Where a pool's floor changes slope, the nose of our robot could scrape the liner. Two small rollers under it should touch first; I'd like you to design the roller.

It turns on a fixed 4 mm steel pin, 31.5 mm above a flat floor. The hull's underside is 16.8 mm above the floor at that place. On a flat floor the roller must stay at least 10 mm clear, so that it doesn't take load off the wheels. The slot it runs in is 13.1 mm wide, and its end wall is 21 mm from the pin. When somebody sets the robot down carelessly, one roller may take 30 N. It must not mark a vinyl liner, and it runs in sandy, chlorinated water without grease. Forty thousand a year.

The height leaves a radius between 14.7 mm, where the hull would touch first, and 21 mm, where the slot ends. I take 19.5 mm. The roller then hangs 12 mm above a flat floor and stands 4.8 mm below the hull, with 1.5 mm to the slot's end.

A liner is easily marked, so the whole roller is a soft thermoplastic elastomer, with no hard core that could show through. The rim is nearly half-round across its 12.5 mm width, so there is no edge to cut the liner when the robot turns.

The hub is as wide as the rim, and leaves 0.3 mm on each side in the slot. Its 4.24 mm bore runs straight on the pin. At 30 N the pressure is 30 / (4 x 12.5) = 0.6 MPa, little enough for a part that seldom turns.

A 2.6 mm web joins hub and rim and saves material. The mould parts round the crown, so both halves draw freely.

The model, in build123d:

```python
"""Inner roller."""

from build123d import *

INNER_R = 19.5
INNER_W = 12.5
INNER_PIN = (4, 24)

r, half, bore_r = INNER_R, INNER_W / 2, INNER_PIN[0] / 2 + 0.12
with BuildPart() as roller:
    with BuildSketch(Plane.XZ):
        with BuildLine():
            ThreePointArc((r - 6, -half), (r, 0), (r - 6, half))
            Polyline((r - 6, half), (r - 6.3, 1.3), (bore_r + 2.5, 1.3), (bore_r + 2.3, half), (bore_r, half), (bore_r, -half), (bore_r + 2.3, -half), (bore_r + 2.5, -1.3), (r - 6.3, -1.3), (r - 6, -half))
        make_face()
    revolve(axis=Axis.Z)

result = roller.part
```
